Our rover's satellite antenna works properly only above a flat, electrically conducting surface at least 110 mm across. Design that surface. It sits on a mast about 600 mm above the deck, so every gram there counts.

The antenna lies on top, centred. Its case is 42 mm wide, 44 mm long and 16 mm high, with two M3 threads in its underside, 16 mm to the left and right of the centre. Underneath is the mast's head, a round flange 54 mm across with 3.4 mm holes at the same two places. Screws come up from below and hold all three together.

The antenna's lead is 3 mm thick. It leaves the rear of the case and must go down through the surface without chafing, clear of the flange. A rubber grommet for an 8 mm hole is in stock; its rim is 12 mm across and its groove 1.5 mm wide. The part stands in rain and sun. Quantity: two a year.

A flat disc does the whole job, so I laser it from 5052 sheet, which conducts well and stands rain without a coating. The edges are tumbled smooth, as hands and leads will touch them.

The diameter is 126 mm, a little over the 110 mm needed. The sheet is 1.52 mm thick, which suits the grommet's groove and stays flat without a folded rim. At that size the disc weighs about 51 g, as much as a small antenna, so I go no larger.

Two 3.4 mm holes, 16 mm to each side of the centre, let the screws pass from the flange into the antenna.

The lead's hole is 8 mm, 35 mm behind the centre. There the grommet's rim clears the antenna's case by 7 mm and the flange below by 2 mm, and the lead can turn down without a sharp bend.

The model, in build123d:

```python
"""Ground plane."""

from build123d import *

SIDES = (-1, 1)
THIN = 1.52
CLEAR = {3: 3.4, 4: 4.5, 5: 5.5, 6: 6.6}
GPS_SCREWS = 16
DISC_D = 126
DISC_HOLE_Y = -35
DISC_HOLE_D = 8
CUT = Mode.SUBTRACT
GPS_BOLTS = [(s * GPS_SCREWS, 0) for s in SIDES]

with BuildPart() as disc:
    with BuildSketch():
        Circle(DISC_D / 2)
        with Locations(*GPS_BOLTS):
            Circle(CLEAR[3] / 2, mode=CUT)
        with Locations((0, DISC_HOLE_Y)):
            Circle(DISC_HOLE_D / 2, mode=CUT)
    extrude(amount=THIN)

result = disc.part
```
